- Passes the force of a heavy coil spring to the end of a shaft: 1.66 kN at rest, 2.1 kN when the shaft has slid 0.7 mm towards the spring.
- The shaft turns now and then; the spring doesn't.
- Datum: the shaft's end face on its axis; heights towards the spring.
- Shaft end: hardened, with a flat 14.7 mm across.
- Spring: 29 mm outside, 17.4 mm inside, ends ground flat; it starts at height 2.3 and must stay centred.
- Housing: 29.5 mm pocket, whose end wall lies at height -0.5 round a 16 mm hole. The seat must never touch this wall.
- Runs in grease.
- One per brake adjuster, 100,000 a year.

A hard shaft turns on this piece under load, so it is case-hardened 16MnCr5, ground where the shaft bears. The shape has no undercut and can be cold formed in two blows.

The shaft meets a central pad only 10 mm across, raised 0.3 mm. This keeps the force near the axis and the drag low: at a friction of 0.1, about 0.1 x 2,100 N x 3.3 mm = 0.7 Nm. The pressure is 2,100 / 78.5 = 27 MPa.

Round the pad the plate is 2 mm thick and 28 mm across. It carries the spring's end coil, clears the pocket by 0.75 mm all round and stays 0.8 mm off the end wall. A spigot, 17 mm across at its foot and slightly tapered, enters the spring by 2.5 mm and centres it.

The model, in FreeCAD:

```python
"""Spring seat."""

import FreeCAD as App
import Part
from FreeCAD import Vector

SEAT_H = 2.3
SPIGOT_R = 8.5


def turned(profile):
    """Revolves a list of (radius, height) about the z axis."""
    points = [Vector(r, 0, z) for r, z in profile]
    face = Part.Face(Part.makePolygon(points + points[:1]))
    return face.revolve(Vector(0, 0, 0), Vector(0, 0, 1), 360)


SEAT = [(0, 0), (5, 0), (6, 0.3), (13.6, 0.3), (14, 0.7), (14, SEAT_H), (SPIGOT_R, SEAT_H), (SPIGOT_R - 0.4, SEAT_H + 2.5), (0, SEAT_H + 2.5)]

seat = turned(SEAT)

result = seat
Part.show(result)
```
